Fitters reach a cabinet's wiring through an opening in its side wall. This part closes the opening and presses on a sponge seal.

- Datum: the opening's centre. The opening is 316 mm wide and 200 mm high.
- The seal is 386 × 234 mm outside, 3 mm thick, and must be squeezed to 2 mm.
- The wall has M5 threads at ±176 mm across and ±100 mm up, and two more in the middle at ±109 mm up.
- The two screws at −176 mm have heads 28 mm across, which should not overhang the edge.
- It hangs in mist and drips, and is handled often, so no sharp corners.
- Make 60 a year, without dedicated tools.

A flat plate is enough with twelve screws, because the seal takes up the unevenness and the wall behind is flat. It is DC01 sheet, 1.5 mm thick, laser-cut, brushed and powder coated against the damp. It weighs about 1.1 kg.

At 388 × 236 mm it covers the seal with 1 mm to spare all round. The corner screws are 18 mm from both edges, so a 28 mm head, 14 mm in radius, stays on the plate. Corners are rounded to 8 mm for handling.

The two middle screws halve the long span from 352 to 176 mm, and four more halve it again to 88 mm. A plain plate still bows a little between screws, so the seal there has to be tested with water.

Corner screws alone would hold the short sides too loosely: they are 200 mm apart, and the seal there is 35 mm wide. Soft sponge takes about 0.03 N/mm² to squeeze by a third, which is 1.05 N per mm of side. Even with half the plate's width resisting, that would bow the plate 1.9 mm, more than the whole 1 mm of squeeze, and drips could get in. So the plate has one more 5.5 mm hole halfway up each short side, at ±176 mm across and 0 mm up. With 100 mm between screws the bow falls to about 0.1 mm.

With only the corner and middle screws, the long sides would be too loose as well. Their seal is 17 mm wide, which makes 0.51 N per mm. Over 176 mm, with half the plate's height resisting, that would bow the plate 0.4 mm, even if the middle screw holds it straight there. So they have four more such holes, at ±88 mm across and ±109 mm up. With 88 mm between screws the bow is under 0.1 mm.

The wall and the seal don't have these six places yet. The wall's designer is asked for an M5 thread at each, and the seal's designer for a 5.5 mm hole at each. Without them the six screws can't go in.

All holes are 5.5 mm, which gives M5 screws some play for the wall's tolerances.

The model, in CadQuery:

```python
"""Side cover. The opening's centre is at x = -154, y = 450, with y up; the face on the seal is z = 0."""

import cadquery as cq

WALL_T = 1.5
COVER_YS, COVER_ZS, COVER_RIM = (-330, 22), (350, 550), 18  # the corner screws in x and in y, and the plate's rim outside them
CLEAR = {3: 3.4, 4: 4.5, 5: 5.5, 6: 6.6, 8: 9, 10: 11}

COVER_SCREWS = [(y, z) for y in COVER_YS for z in COVER_ZS] + [(sum(COVER_YS) / 2, z + side * COVER_RIM / 2) for z, side in zip(COVER_ZS, (-1, 1))]
COVER_SCREWS += [(y, sum(COVER_ZS) / 2) for y in COVER_YS]  # halfway up the short sides
COVER_SCREWS += [((y + sum(COVER_YS) / 2) / 2, z + side * COVER_RIM / 2) for y in COVER_YS for z, side in zip(COVER_ZS, (-1, 1))]  # between the corners and the middle of the long sides

result = (
    cq.Workplane("XY")
    .center(sum(COVER_YS) / 2, sum(COVER_ZS) / 2)
    .rect(COVER_YS[1] - COVER_YS[0] + 2 * COVER_RIM, COVER_ZS[1] - COVER_ZS[0] + 2 * COVER_RIM)
    .extrude(WALL_T)
    .edges("|Z")
    .fillet(8)
    .faces(">Z")
    .workplane(origin=(0, 0, 0))
    .pushPoints(COVER_SCREWS)
    .hole(CLEAR[5])
)
```
